This is the body of a two-jaw air gripper that hangs from a robot. Datum: centre of the underside, X along the stroke, Z up, front toward −Y.
- Two 22 mm pistons run along X at Y ±14.5, Z 35. Their end covers, 13.5 long with 23.8 flanges, stand 49 apart and may not protrude.
- Two 9.97 racks run along X at Y ±13.5, Z 10, each in two bushes 13.04 × 12 and two seals 14 × 3.
- A 20.4 pinion turns about Z at the datum, Z 7.1 to 14.1, on a 5 mm axle. It enters from below, behind a 20.97 cover with an O-ring.
- Adapter, on top at Y 0 or on the back at Z 20: M6 at X ±16, 10 mm sleeves.
- Air: on top at X ±19.5, Y −14.5; M7 in front at X ±19.5, Z 21.5.
- Two 4 mm end switches beside the front rack.
- 8 bar, proof 12; coolant; 2.0 kg for the whole gripper.
- 500 a year.

Two covers and the 49 mm between them make the block 76 long. I mill it from 7075: a steel one would take half of the 2.0 kg, and 500 a year doesn't pay for a die. The bores are honed and hard anodised, so the piston seals run on the housing itself.

At 58 wide, 3.5 mm of wall stands outside each bore. Where the air drillings enter, the bore opens to 22.8 with 30 degree ramps, so a seal slides in past no sharp edge. That leaves 3.1 mm, and 12 bar gives 1.2 × 11.4 / 3.1 = 4.4 MPa.

Two long galleries link the front and rear cylinders, so each port feeds one chamber of both. The pinion pocket is 21 across and has two 20 degree lead-ins for the cover's O-ring, one at the mouth and one behind the circlip groove. The switch slots are 7.5 deep, which brings them within about 1.9 mm of the front bush seats. Straight sides 4.2 apart would let a 4 mm switch come out at the front, so each slot is a 4.2 round behind a mouth 3 wide, and a ball cutter on a thin neck mills the round from end to end. The switch goes in at one end, where the mouth is 5.2 wide, slides along, and its own screw clamps it against the lips.

The part in CadQuery (millimetres):

```python
"""Housing."""

import math
import cadquery as cq

PITCH = {2.5: 0.45, 3: 0.5, 4: 0.7, 5: 0.8, 6: 1, 7: 1}
RUN_OUT = 2.5  # pitches of core hole under a blind thread
DRILL_POINT = 140
LEAD = 0.3  # lead-in chamfer
BODY_L, BODY_W, BODY_H = 76, 58, 50
EDGE = 1.5
END = BODY_L / 2
BORE_D, BORE_Y, BORE_Z = 22, 14.5, 35  # H7 when honed and hard anodised
BORE_LEAD = 0.4
RELIEF_D, RELIEF_W, RELIEF_ANGLE = 22.8, 4, 30  # every drilling enters a cylinder here, clear of a passing seal
MOUTH_D, MOUTH_DEPTH = 24, 5
MOUTH_EDGE, POCKET_EDGE = 1.8, 1.5  # bore left outside the circlips' grooves, DIN 472
MOUTH_GROOVE_D, MOUTH_GROOVE_W = 25.2, 1.3  # DIN 472 24 x 1.2
GUIDE_D, GUIDE_Y, GUIDE_Z = 13, 13.5, 10  # H7 for the rack bushes
GUIDE_PASS_D = 10.5  # between the bush seats
WIPER_D = 14
WIPER_SEAT = 3.5
POCKET_D, POCKET_DEPTH = 21, 14.3  # H9 when hard anodised
POCKET_GROOVE_D, POCKET_GROOVE_W = 22, 1.1  # DIN 472 21 x 1
RING_LEAD_L, RING_LEAD_ANGLE = 0.8, 20  # ISO 3601-2 slope for the pinion cover's O-ring, which is squeezed 0.2
AXLE_D = 5
AXLE_HOLE = 4.7
SLOT_D, SLOT_DEPTH = 4.2, 7.5  # sensor slots, round for a 4 mm switch
SLOT_MOUTH_W, SLOT_MOUTH_DEPTH = 3, 6  # too narrow for the switch to come out; the round reaches below it
SLOT_WIDE_W, SLOT_WIDE_L, SLOT_R = 5.2, 27, 2
SLOT_EDGE = 0.2  # edge break along their mouths
SLOTS = ((7.3, 1), (13.3, -1))  # height, and the end at which it is wide
MOUNT_M, MOUNT_X, MOUNT_DEPTH = 6, 16, 11  # top and back
BACK_MOUNT_Z = 20
MOUNT_SLEEVE_D, SLEEVE_SEAT = 10, 2
PORT_M, PORT_X, PORT_Z = 7, 19.5, 21.5
PORT_DEPTH, PORT_CORE = 7, 8.6
AIR_D, CROSS_D = 2.5, 3
DIRECT_M, DIRECT_SEAT_D, DIRECT_SEAT = 3, 6, 1.2  # hose-free ports
OPEN_GALLERY, SHUT_GALLERY = (0, 28), (4.5, PORT_Z)  # y and height
SHUT_RISER_TOP = 32  # breaks into the rear cylinder
GALLERY_M = 4
GALLERY_THREAD = 6.5
BALL_SEAT_D = 2.95
BALL_SEAT = 3
RACK_BUSH_L = 12
SHIM_SEAT_D, SHIM_SEAT = 14.2, 0.3
GUIDE_DEPTH = WIPER_SEAT + RACK_BUSH_L
RELIEF_RAMP = (RELIEF_D - BORE_D) / 2 / math.tan(math.radians(RELIEF_ANGLE))
RING_LEAD_D = POCKET_D + 2 * RING_LEAD_L * math.tan(math.radians(RING_LEAD_ANGLE))
RING_LEAD_ZS = (0, POCKET_EDGE + POCKET_GROOVE_W)
X, Y, Z = cq.Vector(1, 0, 0), cq.Vector(0, 1, 0), cq.Vector(0, 0, 1)
OPEN_RISER = ((-PORT_X, OPEN_GALLERY[0], 0), Z, OPEN_GALLERY[1])
SHUT_RISER = ((-PORT_X, SHUT_GALLERY[0], 0), Z, SHUT_RISER_TOP)
BACK_FEED = ((PORT_X, BODY_W / 2, OPEN_GALLERY[1]), -Y, BODY_W / 2 - OPEN_GALLERY[0])
BALL_DRILLINGS = (OPEN_RISER, SHUT_RISER, BACK_FEED)


def point_length(d):
    return d / 2 / math.tan(math.radians(DRILL_POINT / 2))


def hole(at, way, d, depth, start=0, lead=0, pointed=False):
    """A round hole from start to depth, with a lead-in, and a flat floor or a drill's point."""
    profile = [(0, start), (d / 2 + lead, start)]
    if lead:
        profile.append((d / 2, start + lead))
    profile += [(d / 2, depth), (0, depth + (point_length(d) if pointed else 0))]
    return (
        cq.Workplane(cq.Plane(origin=at, normal=way))
        .transformed(rotate=(90, 0, 0))
        .polyline(profile)
        .close()
        .revolve(360, (0, 0, 0), (0, 1, 0))
    )


def tapped_hole(at, way, m, depth, core=None, lead=LEAD):
    drilling = hole(at, way, m - PITCH[m], core or depth + RUN_OUT * PITCH[m], pointed=True)
    return drilling.union(hole(at, way, m, depth, lead=lead))


def chamfered_block(length, width, height):
    """A block whose twelve chamfers meet in mitres, as a chamfer mill leaves them."""
    block = cq.Workplane("XY").box(length, width, height, centered=(True, True, False))
    return (
        block.edges("|X").chamfer(EDGE)
        .intersect(block.edges("|Y").chamfer(EDGE))
        .intersect(block.edges("|Z").chamfer(EDGE))
    )


front, back = -BODY_W / 2, BODY_W / 2
housing = chamfered_block(BODY_L, BODY_W, BODY_H)

# Cylinders and rack guides, with circlip grooves, port reliefs and seal seats at both ends
for side in (-1, 1):
    for end in (-1, 1):
        mouth, inward = (end * END, side * BORE_Y, BORE_Z), X * -end
        relief = (
            cq.Workplane("XY", origin=(end * PORT_X, side * BORE_Y, BORE_Z))
            .polyline([
                (-RELIEF_W / 2 - RELIEF_RAMP, BORE_D / 2),
                (RELIEF_W / 2 + RELIEF_RAMP, BORE_D / 2),
                (RELIEF_W / 2, RELIEF_D / 2),
                (-RELIEF_W / 2, RELIEF_D / 2),
            ])
            .close()
            .revolve(360, (0, 0, 0), (1, 0, 0))
        )
        housing = (
            housing
            .cut(hole(mouth, inward, MOUTH_D, MOUTH_DEPTH, lead=LEAD))
            .cut(hole(mouth, inward, BORE_D, END, start=MOUTH_DEPTH, lead=BORE_LEAD))
            .cut(hole(mouth, inward, MOUTH_GROOVE_D, MOUTH_EDGE + MOUTH_GROOVE_W, start=MOUTH_EDGE))
            .cut(relief)
        )
        mouth = (end * END, side * GUIDE_Y, GUIDE_Z)
        housing = (
            housing
            .cut(hole(mouth, inward, GUIDE_PASS_D, END))
            .cut(hole(mouth, inward, GUIDE_D, GUIDE_DEPTH, start=WIPER_SEAT, lead=LEAD))
            .cut(hole(mouth, inward, WIPER_D, WIPER_SEAT, lead=LEAD))
        )

# Pinion pocket; the cover's O-ring is led in at the mouth, and again behind the circlip's groove
housing = (
    housing
    .cut(hole((0, 0, 0), Z, POCKET_D, POCKET_DEPTH))
    .cut(hole((0, 0, 0), Z, POCKET_GROOVE_D, POCKET_EDGE + POCKET_GROOVE_W, start=POCKET_EDGE))
)
for z in RING_LEAD_ZS:
    housing = housing.cut(
        cq.Workplane(obj=cq.Solid.makeCone(RING_LEAD_D / 2, POCKET_D / 2, RING_LEAD_L, cq.Vector(0, 0, z), Z))
    )
housing = (
    housing
    .cut(hole((0, 0, POCKET_DEPTH), Z, SHIM_SEAT_D, SHIM_SEAT))
    .cut(hole((0, 0, POCKET_DEPTH), Z, AXLE_D, AXLE_HOLE, start=SHIM_SEAT, lead=LEAD, pointed=True))
)

# Sensor slots
for z, end in SLOTS:
    wide = (
        cq.Workplane("XZ", origin=(end * END, front, z))
        .rect(2 * SLOT_WIDE_L, SLOT_WIDE_W)
        .extrude(-SLOT_MOUTH_DEPTH)
        .edges("|Y")
        .fillet(SLOT_R)
    )
    slot = (
        cq.Workplane("XZ", origin=(0, front, z))
        .rect(BODY_L, SLOT_MOUTH_W)
        .extrude(-SLOT_MOUTH_DEPTH)
        .union(wide)
    )
    housing = housing.cut(slot)
    housing = (
        housing.edges("<Y and (not |Z)")
        .filter(lambda e: abs(e.Center().z - z) < SLOT_WIDE_W / 2 + SLOT_EDGE)
        .chamfer(SLOT_EDGE)
    )
    housing = housing.cut(hole((-END, front + SLOT_DEPTH - SLOT_D / 2, z), X, SLOT_D, BODY_L))

# Two mounting faces with centring seats
for x in (-MOUNT_X, MOUNT_X):
    for at, way in (((x, 0, BODY_H), -Z), ((x, back, BACK_MOUNT_Z), -Y)):
        housing = (
            housing
            .cut(tapped_hole(at, way, MOUNT_M, MOUNT_DEPTH, lead=0))
            .cut(hole(at, way, MOUNT_SLEEVE_D, SLEEVE_SEAT, lead=LEAD))
        )

# Air: the left ports open the jaws, the right ports shut them
for x, (y, z) in ((-PORT_X, OPEN_GALLERY), (PORT_X, SHUT_GALLERY)):
    side_port, top_port = (x, front, PORT_Z), (x, -BORE_Y, BODY_H)
    housing = (
        housing
        .cut(tapped_hole(side_port, Y, PORT_M, PORT_DEPTH, PORT_CORE))
        .cut(hole(side_port, Y, CROSS_D, y - front, pointed=True))
        .cut(hole(top_port, -Z, AIR_D, BODY_H - PORT_Z, pointed=True))
        .cut(hole(top_port, -Z, DIRECT_M, BODY_H - BORE_Z))
        .cut(hole(top_port, -Z, DIRECT_SEAT_D, DIRECT_SEAT))
        .cut(hole((-END, y, z), X, GALLERY_M - PITCH[GALLERY_M], BODY_L))
    )
    for end in (-1, 1):
        housing = housing.cut(hole((end * END, y, z), X * -end, GALLERY_M, GALLERY_THREAD, lead=LEAD))
for at, way, depth in BALL_DRILLINGS:
    housing = (
        housing
        .cut(hole(at, way, AIR_D, depth, pointed=True))
        .cut(hole(at, way, BALL_SEAT_D, BALL_SEAT, lead=LEAD))
    )

result = housing
```
